This part brings air from two hoses to the two sides of a chuck's piston, and moves with the piston. Take its rear end as zero, forward positive.

It slides through a 25 mm bore with an O-ring. That wall lies at 2.5 to 12 mm with the jaws open, 13 to 22.5 mm closed. The rear chamber begins ahead of the wall, and its air outlet must never enter it.

It seats in a 58 mm recess in the piston, from 29.5 to 31.5 mm. Three M5 threads lie on a 43 mm circle at 70, 180 and 290 degrees for countersunk screws 10 mm long. A 3.5 mm hole at 19.5 mm radius, 0 degrees, leads to the front chamber.

The hoses come on two M6 barbs, 8 mm across flats with 7 mm of thread, on 9 mm washers. Pressure is 0.8 MPa. Make 1,000 a year; another part guides the piston.

Two separate air paths have to fit in a 25 mm bore. I put the M6 ports 15.5 mm apart, which keeps the barbs' hexagons within the hub and leaves about 1.6 mm of wall outside each thread. With so little wall I use toughened 42CrMo4 bar, turned, ground to 24.75 mm and phosphated.

The opening passage is blind and meets a 3 mm cross hole at 24.2 mm. Its rear edge is at 22.7 mm, just clear of the wall with the jaws closed. The closing passage runs right through to a channel, 4 mm wide and 2.5 mm deep, milled in the front face out to the piston's hole. A face groove for a 19 x 1.8 mm O-ring surrounds the channel.

The flange is 5 mm thick, so it takes both the channel and the countersunk heads. The uneven screw spacing lets the stem fit only where the air holes meet.

The part in build123d (millimetres):

```python
"""Air stem. The hub that carries both barbs; it slides through the rear wall with the piston."""

from math import cos, radians, sin, tan
from build123d import *

STROKE = 10.5  # of the piston
SEAL_PLAY = 0.25  # the stem touches its bore only through the O-ring: another part guides the piston, and the stem with it
PILOT_PLAY = 0.04
EDGE = 0.5  # edge breaks and lead-ins
DRILL_POINT = 140
TAP_DRILL = {4: 3.3, 5: 4.2, 6: 5.0, 8: 6.8, 10: 8.5, 12: 10.2}
CLEARANCE = {4: 4.5, 5: 5.5, 6: 6.6, 10: 11, 12: 13.5}  # ISO 273 medium
SUNK_HEAD = {4: (8.96, 2.5), 5: (11.2, 3)}  # ISO 10642: head and key
TRANSFER_GROOVE = (20.8, 2.4)
TRANSFER_GROOVE_DEPTH = 1.35
FLOOR_Z = 21
STEM_D = 25
FLANGE_D, FLANGE_T, FLANGE_SEAT = 58, 5, 2  # the stem's flange and the depth of its recess
STEM_M = 5
STEM_PCD = 43
STEM_SCREW_ANGLES = (70, 180, 290)  # uneven, so that the stem fits one way only
AIR_D, TRANSFER_R = 3.5, 19.5  # air passages, and the one through the piston
PISTON_Z = FLOOR_Z + STROKE  # drawn fully forward: jaws open
HUB_Z = 2
HUB_ROUND = 1
PORT_SPACING = 15.5
PORT_R = PORT_SPACING / 2
PORT_M, PORT_THREAD, PORT_DRILL = 6, 8, 10  # ISO 261 M6 ports, sealed by a washer
CENTRE_D, CENTRE_MOUTH = 3, 4  # centre hole
CENTRE_DEPTH = 5
CROSS_D, CROSS_BACK = 3, 2.3  # outlet to the rear chamber, behind the flange
CHANNEL_W, CHANNEL_DEPTH = 4, 2.5
CHANNEL_R = (PORT_R + TRANSFER_R) / 2
STEM_L = PISTON_Z + FLANGE_SEAT - HUB_Z
FLANGE_Z = STEM_L - FLANGE_T
CROSS_Z = FLANGE_Z - CROSS_BACK
BLIND_AIR_L = CROSS_Z + 2
FLIP = Rot(180, 0, 0)


def polar(r, angle):
    return (r * cos(radians(angle)), r * sin(radians(angle)))


def circle_of(pcd, angles):
    return [polar(pcd / 2, a) for a in angles]


STEM_HOLES = circle_of(STEM_PCD, STEM_SCREW_ANGLES)
CLOSE_PORT, OPEN_PORT = (PORT_R, 0), (-PORT_R, 0)


def point_length(d, angle=DRILL_POINT):
    """The length of a drill's cone."""
    return d / 2 / tan(radians(angle / 2))


def half_section(points):
    """A closed (r, z) outline, ready to revolve about z."""
    with BuildSketch(Plane.XZ) as section:
        with BuildLine():
            Polyline(*points, close=True)
        make_face()
    return section.sketch


def circles_at(builder, z):
    """The round edges at that height, from the smallest."""
    return builder.edges().filter_by(GeomType.CIRCLE).filter_by_position(Axis.Z, z - 0.1, z + 0.1).sort_by(SortBy.RADIUS)


def blind_hole(d, depth, mouth=None, point=DRILL_POINT):
    """A drilled hole from z = 0 downward, with its point and a chamfered mouth."""
    top = [(mouth / 2, 0), (d / 2, (d - mouth) / 2)] if mouth else [(d / 2, 0)]
    with BuildPart() as hole:
        revolve(half_section([(0, 0), *top, (d / 2, -depth), (0, -depth - point_length(d, point))]), Axis.Z)
    return hole.part


def tapped_hole(m, thread, drill, mouth=None, point=DRILL_POINT):
    """A blind tapped hole from z = 0 downward."""
    mouth, core = mouth or m + EDGE, TAP_DRILL[m]
    with BuildPart() as hole:
        revolve(half_section([(0, 0), (mouth / 2, 0), (m / 2, (m - mouth) / 2), (m / 2, -thread), (core / 2, -thread),
                              (core / 2, -drill), (0, -drill - point_length(core, point))]), Axis.Z)
    return hole.part


def air_stem_profile():
    """The outside as (r, z), from the hub's face."""
    stem, flange = (STEM_D - SEAL_PLAY) / 2, (FLANGE_D - PILOT_PLAY) / 2
    return [(stem, 0), (stem, FLANGE_Z), (flange - EDGE, FLANGE_Z), (flange, FLANGE_Z + EDGE),
            (flange, STEM_L - EDGE), (flange - EDGE, STEM_L)]


with BuildPart() as air_stem:
    revolve(half_section([(0, 0), *air_stem_profile(), (0, STEM_L)]), Axis.Z)
    fillet(circles_at(air_stem, 0), HUB_ROUND)
    with Locations(FLIP):
        add(blind_hole(CENTRE_D, CENTRE_DEPTH, CENTRE_MOUTH), mode=Mode.SUBTRACT)
    for port, depth in ((CLOSE_PORT, STEM_L), (OPEN_PORT, BLIND_AIR_L)):
        with Locations(Pos(*port) * FLIP):
            add(tapped_hole(PORT_M, PORT_THREAD, PORT_DRILL), mode=Mode.SUBTRACT)
            add(blind_hole(AIR_D, depth), mode=Mode.SUBTRACT)
    with BuildSketch(Plane((-PORT_R, 0, CROSS_Z), z_dir=(-1, 0, 0))):
        Circle(CROSS_D / 2)
    extrude(amount=STEM_D / 2, mode=Mode.SUBTRACT)
    # Channel from the closing passage out to the hole in the piston, and the seal round it
    with BuildSketch(Plane.XY.offset(STEM_L)):
        with Locations((CHANNEL_R, 0)):
            SlotCenterToCenter(TRANSFER_R - PORT_R, CHANNEL_W)
    extrude(amount=-CHANNEL_DEPTH, mode=Mode.SUBTRACT)
    with BuildSketch(Plane.XY.offset(STEM_L)):
        with Locations((CHANNEL_R, 0)):
            Circle((TRANSFER_GROOVE[0] + TRANSFER_GROOVE[1]) / 2)
            Circle((TRANSFER_GROOVE[0] - TRANSFER_GROOVE[1]) / 2, mode=Mode.SUBTRACT)
    extrude(amount=-TRANSFER_GROOVE_DEPTH, mode=Mode.SUBTRACT)
    with Locations(*[Pos(*p, FLANGE_Z) * FLIP for p in STEM_HOLES]):
        add(blind_hole(CLEARANCE[STEM_M], FLANGE_T, SUNK_HEAD[STEM_M][0]), mode=Mode.SUBTRACT)

result = air_stem.part
```
